Design the housing of an outdoor key box, 50,000 a year. Millimetres: x from the centreline, y up from the foot, z forward from the back.

- Door: flange z 35 to 37.5, top y 100.8, half-width 32.8 at y 34, sides hollow at R 620; 3 mm foam behind it above y 50. It opens 90° on pins at y 6, z 22.5: Ø3.9, knurl Ø4.1, heads Ø6.8 × 3.5 seated at x ±35.5.
- Bolt: 12 wide, z 24.5 to 30.5, tip y 101.4.
- Shackle legs: Ø7 at x ±24.3, z 11, down to y 92.3; a Ø9 sleeve covers them above y 112.6.
- Latch plate: y 105.2 to 107.2, z 1.8 to 17.2, slides 1.9 in x; its 14 mm tab, z 3.2 to 5.2, reaches y 77.5.
- Plunger: Ø8 with a Ø6.2 nose in front, at x −9.75, y 85, stroke 7.5.
- Back plate: 1.5 thick, M3 screws at x ±24.5, y 16 and 84, in Ø4.5 collars that stand 1.3 forward of it.

Loads: shackle 1,000 N, door 100 N outward.

Guides, pockets and bores for this many neighbours are cheapest from one die, so the housing is die-cast zinc, powder-coated. Only the hinge holes are drilled. The outer wall is 2.2 mm, and the cheeks beside the door are cored from behind to keep sections even.

The latch plate bears upward on a solid pad round each leg: 500 N on about 110 mm² is 4.5 MPa. The bolt hooks 2.7 mm behind a lip 2.6 mm thick, which 100 N bends to about 13 MPa.

A 2.5 mm ledge runs behind the door's flange. Under the foam it is set back 1.7 mm, which squeezes the strip by 43 %. The pin holes are 4.0 mm, so the knurl bites 0.05 mm a side. The heads seat in 7 mm sinkings and can't be driven further in. A sill at the foot stops the door at 90°.

The model, in CadQuery:

```python
"""Body."""

import cadquery as cq
from math import radians, tan

BODY = dict(waist=44.4, waist_y=52, side_r=270, top=115, crown_r=220, head_r=19.5, foot_r=14, base=0)
RIM = dict(waist=35.8, waist_y=34, side_r=620, top=103.8, crown_r=200, head_r=18.5, foot_r=4, base=0)
OPENING = dict(waist=33.3, waist_y=34, side_r=620, top=101.3, crown_r=200, head_r=16, foot_r=1, base=-8)
DRAFT, CORE_DRAFT, RIB_DRAFT, PANEL_DRAFT = 1, 1.5, 0.7, 5
FACE_Z = 37.5
SHOULDER = [(24.5, 0), (26.5, 0.05), (28.5, 0.17), (30.5, 0.32), (32.5, 0.48), (34.5, 0.64), (36, 0.77), (37, 0.89), (FACE_Z, 1)]  # z, share of the way to the rim
WALL, INNER_WALL, HOLLOW_Z = 2.2, 2, 31.5  # the cheeks are cored from behind
LEDGE, LEDGE_Z, GAP = 2.5, 35, 0.5  # ledge behind the door's flange
LANDING = (13, 45)
SETBACK = 1.7
LANDING_RELIEF = 0.25  # the landing lies behind the shut flange, so that the coated door can go past where the bolt snaps out
FOOT_RELIEF = 2  # below the landing, the flange swings in over the ledge
CEILING_Y, BULKHEAD_Z, SILL_Y = 90, 16.8, 3.05  # key room
BACK_T, LUG_Z, LUG_R = 1.5, 6.2, 5  # back plate and its lugs
BACK_SCREWS = [(x, y) for x in (-24.5, 24.5) for y in (16, 84)]  # all clear of the open door
BACK_THREAD, BACK_COLLAR = 3, (4.5, 1.3)  # M3, tapped in collars drawn from the back plate
SLEEVE = 9
LEG_X = 24.3
LEG_Z = 11
TIP_Y = 92.3
SLEEVE_Y = 112.6
BORE, BORE_DRAFT, MOUTH_CHAMFER, SEAT_Y, WEEP = 7.4, 0.5, 0.6, 99, 2  # bores, and the slit that drains each seat
LATCH_Y = 105.2
LATCH_T = 2
LATCH_Z = (1.8, 17.2)
LATCH_SHIFT = 1.35
LATCH_TRAVEL = 1.9
TAB_HALF = 7
TAB_Z = 3.2
TAB_END = 77.5
RIB_X = 13
RIB_W = 2.8
SEAT = 6
LATCH_PLAY = 0.25
PLUNGER_D = 8
NOSE_D = 6.2
PLUNGER_BOSS = 11.4
PLUNGER_Y = 85
HINGE_Y = 6
HINGE_Z = 22.5
HEEL_HALF = 30.8
KNURL = (4.1, 4)
PIN_HOLE = 4
SINK = 7
PIN_SEAT = 35.5
DRILL_POINT = 118
PIN_PAD = 5  # the pad round each pin runs out to the outer wall, so that the sinking is blind
PAD_POCKET = (2.5, 9, 7)  # a pocket behind the flange (from, to, depth) keeps the pad thin
KEY_MID = 51
BOLT_W, BOLT_T, BOLT_Z, BOLT_Y, BOLT_L = 12, 6, 24.5, 79.5, 21.9
PLAY = 0.2
DOOR_Y = FACE_Z * tan(radians(DRAFT))
HEEL_R = HINGE_Y - DOOR_Y - (LEDGE_Z - HINGE_Z) * tan(radians(DRAFT))
SILL_Z = HINGE_Z - HEEL_R - HINGE_Y * tan(radians(DRAFT))
SINK_SLOPE = 1 / tan(radians(DRILL_POINT / 2))
SINK_X = PIN_SEAT + (SINK - KNURL[0]) / 2 * SINK_SLOPE
PLUNGER_X = LATCH_SHIFT - TAB_HALF - PLUNGER_D / 2 - 0.1


def loft(*sections):
    """A solid through outlines, each given with its height."""
    wires = [wire.moved(cq.Location((0, 0, z))) for z, wire in sections]
    return cq.Workplane(obj=cq.Solid.makeLoft(wires))


def span(x0, x1, y0, y1, r=0):
    """A rectangle, given by its edges."""
    sketch = cq.Sketch().push([((x0 + x1) / 2, (y0 + y1) / 2)]).rect(x1 - x0, y1 - y0).reset()
    if r:
        sketch = sketch.vertices().fillet(r).reset()
    return sketch.faces().val().outerWire()


def block(x0, x1, y0, y1, z0, z1, angle, r=0):
    """A rectangular block from z0 to z1; it narrows by the angle on the way."""
    d = abs(z1 - z0) * tan(radians(angle))
    return loft((z0, span(x0, x1, y0, y1, r)), (z1, span(x0 + d, x1 - d, y0 + d, y1 - d, r - d if r else 0)))


def outline(shape, inset=0, **changes):
    s = {**shape, **changes}
    y0 = s["base"] + inset
    sides = [cq.Location((side * (s["waist"] + s["side_r"]), s["waist_y"], 0), (0, 0, 1), 90) for side in (-1, 1)]
    sketch = (
        cq.Sketch()
        .push([(0, (y0 + 130) / 2)]).rect(120, 130 - y0)
        .push([(0, s["top"] - s["crown_r"])]).circle(s["crown_r"] - inset, mode="i")
        .push(sides).circle(s["side_r"] + inset, mode="s")
        .reset().vertices(">Y").fillet(s["head_r"] - inset)
        .reset().vertices("<Y").fillet(max(s["foot_r"] - inset, 0.5))
        .reset()
    )
    return sketch.faces().val().outerWire()


def opening(z0, z1, angle, inset=0):
    """The door's opening from z0 to z1; it narrows by the angle on the way."""
    d = abs(z1 - z0) * tan(radians(angle))
    foot_r = 4  # lies below the body, and leaves room for the draft
    return loft((z0, outline(OPENING, inset, foot_r=foot_r)), (z1, outline(OPENING, inset + d, foot_r=foot_r)))


def shell(inset=0, sink=0):
    """The body's outer form: a drafted skirt and the shoulder that rolls over to the rim."""
    sections = []
    for z, share in [(0, 0), *SHOULDER]:
        shape = {name: BODY[name] + share * (RIM[name] - BODY[name]) for name in BODY}
        lean = z * tan(radians(DRAFT))
        sections.append((max(z - sink, 0), outline(shape, inset + lean * (1 - share), base=lean * share)))
    return loft(*sections[:2]).union(loft(*sections[1:]))


def key_room(grow=0):
    """The room behind the door, whose ceiling steps down in front of the shackle."""
    step = block(-40, 40, CEILING_Y + grow, 120, BULKHEAD_Z - grow, 0, -CORE_DRAFT).edges(">Z").fillet(3 - grow)
    return opening(LEDGE_Z, BACK_T, CORE_DRAFT, LEDGE - grow).cut(step)


def latch_openings():
    """The keeper's pocket, the slot for the latch's tab and the plunger's bore, all cored from behind."""
    openings = block(-BOLT_W / 2 - GAP, BOLT_W / 2 + GAP, OPENING["top"] - LEDGE - GAP, BOLT_Y + BOLT_L + GAP,
                     BOLT_Z + BOLT_T + PLAY, BULKHEAD_Z - 4, -3)
    openings = openings.union(block(LATCH_SHIFT - LATCH_TRAVEL - TAB_HALF, LATCH_SHIFT + TAB_HALF, TAB_END, CEILING_Y + 3,
                                    TAB_Z + LATCH_T + PLAY, 0, -DRAFT))
    for d, z0, z1, angle in ((PLUNGER_D + 0.25, BULKHEAD_Z - INNER_WALL, 0, DRAFT), (NOSE_D + 2 * PLAY, BULKHEAD_Z, BULKHEAD_Z - INNER_WALL, 3)):
        bore = cq.Solid.makeCone(d / 2, d / 2 + (z0 - z1) * tan(radians(angle)), z0 - z1,
                                 cq.Vector(PLUNGER_X, PLUNGER_Y, z0), cq.Vector(0, 0, -1))
        openings = openings.union(cq.Workplane(obj=bore))
    return openings


def shackle_bores(up_to=120):
    """Each flares at its mouth, and opens into a tapered recess for the sleeve."""
    floor, step, recess = TIP_Y - 2 * PLAY, SLEEVE_Y - 2 * PLAY, SLEEVE / 2 + 0.3
    mouth = BORE / 2 + (step - floor) * tan(radians(BORE_DRAFT))
    return (
        cq.Workplane("XY", origin=(LEG_X, 0, LEG_Z))
        .polyline([(0, floor), (BORE / 2, floor), (mouth, step - MOUTH_CHAMFER), (mouth + MOUTH_CHAMFER, step), (recess, step),
                   (recess + (up_to - step) * tan(radians(PANEL_DRAFT)), up_to), (0, up_to)])
        .close()
        .revolve(360, (0, 0, 0), (0, 1, 0))
        .mirror("YZ", union=True)
    )


def weeps():
    slit = block(LEG_X - WEEP / 2, LEG_X + WEEP / 2, CEILING_Y + INNER_WALL, SEAT_Y + 1, LEG_Z - 2, LEG_Z - SEAT - 1, -CORE_DRAFT)
    return slit.mirror("YZ", union=True)


def boss_outline(r):
    return (
        cq.Workplane("XY", origin=(PLUNGER_X, PLUNGER_Y, 0))
        .moveTo(r, CEILING_Y + 4 - PLUNGER_Y)
        .lineTo(r, 0)
        .threePointArc((0, -r), (-r, 0))
        .lineTo(-r, CEILING_Y + 4 - PLUNGER_Y)
        .close()
        .val()
    )


lean = (HOLLOW_Z - LATCH_Z[1]) * tan(radians(RIB_DRAFT))
over, under = LATCH_Y + LATCH_T + LATCH_PLAY - lean, LATCH_Y - LATCH_PLAY + lean
roof, rib = BODY["top"] + 3, RIB_X - (HOLLOW_Z - TAB_Z) * tan(radians(RIB_DRAFT))
ribs = [(LEG_X - SEAT, LEG_X + SEAT, over, roof, 3),  # pad that guides the leg and bears the shackle's pull
        (LEG_X - SEAT, LEG_X + SEAT, CEILING_Y, SEAT_Y, LEG_Z - SEAT),  # seat of the leg's tip
        (rib, rib + RIB_W, CEILING_Y, under, BACK_T),  # carries the latch and seats its spring
        (rib, rib + RIB_W, CEILING_Y, roof, LATCH_Z[1] + PLAY),  # the latch's front guide
        (-1, BOLT_W / 2 + 3, CEILING_Y, roof, BOLT_Z + BOLT_T + PLAY),  # backs the keeper
        (HEEL_HALF, BODY["waist"] + WALL, 0, HINGE_Y + PIN_PAD, HINGE_Z - PIN_PAD)]  # pad for the hinge pin

hollow = (
    shell(WALL, 1)
    .cut(cq.Workplane("XY", origin=(0, 0, HOLLOW_Z)).box(200, 300, 20, centered=(True, True, False)))
    .cut(key_room(INNER_WALL))
)
for x0, x1, y0, y1, end in ribs:
    hollow = hollow.cut(block(x0, x1, y0, y1, HOLLOW_Z, end, RIB_DRAFT, 0.6).mirror("YZ", union=True))

room = key_room().cut(block(-40, 40, -10, SILL_Y, SILL_Z, 0, -CORE_DRAFT))  # sill
for x, y in BACK_SCREWS[2:]:  # lugs; the upper ones run into the ceiling
    lug = block(x - LUG_R, 45, y - LUG_R, y + (3 if y > KEY_MID else 1) * LUG_R, LUG_Z, 0, -2 * CORE_DRAFT, LUG_R - 0.5)
    room = room.cut(lug.mirror("YZ", union=True))
# boss for the plunger
room = room.cut(loft((BULKHEAD_Z, boss_outline(PLUNGER_BOSS / 2)),
                     (0, boss_outline(PLUNGER_BOSS / 2 + BULKHEAD_Z * tan(radians(CORE_DRAFT))))))

body = shell()
for tool in (hollow, room, latch_openings(), shackle_bores(), weeps()):
    body = body.cut(tool)
body = body.cut(opening(LEDGE_Z, FACE_Z + 1, -CORE_DRAFT))  # rebate for the door's flange
for y0, y1, depth in ((LANDING[1], 120, SETBACK), (-10, LANDING[0], FOOT_RELIEF), PAD_POCKET, (LANDING[0] - 1, LANDING[1] + 1, LANDING_RELIEF)):
    # the ledge is set back under the seal, at the foot, over the pins' pads, and a little at the landing
    relief = opening(LEDGE_Z, LEDGE_Z - depth, CORE_DRAFT)
    body = body.cut(relief.intersect(block(-40, 40, y0, y1, LEDGE_Z, LEDGE_Z - depth, CORE_DRAFT)))

# holes and collar recesses for the back plate's screws
back = cq.Workplane("XY", origin=(0, 0, BACK_T)).pushPoints(BACK_SCREWS)
body = body.cut(back.circle(BACK_THREAD / 2 + PLAY).extrude(LUG_Z))
back = cq.Workplane("XY", origin=(0, 0, BACK_T)).pushPoints(BACK_SCREWS)
body = body.cut(back.circle(BACK_COLLAR[0] / 2 + 0.4).extrude(BACK_COLLAR[1] + 0.3))

# hinge pin holes and their drilled sinkings
pin_hole = cq.Workplane("YZ", origin=(0, HINGE_Y, HINGE_Z)).circle(PIN_HOLE / 2).extrude(50, both=True)
sinkings = (
    cq.Workplane("XY", origin=(0, HINGE_Y, HINGE_Z))
    .polyline([(SINK_X - SINK / 2 * SINK_SLOPE, 0), (SINK_X, SINK / 2), (SINK_X + 15, SINK / 2), (SINK_X + 15, 0)])
    .close()
    .revolve(360, (0, 0, 0), (1, 0, 0))
    .mirror("YZ", union=True)
)
body = body.cut(pin_hole).cut(sinkings)

result = body
```
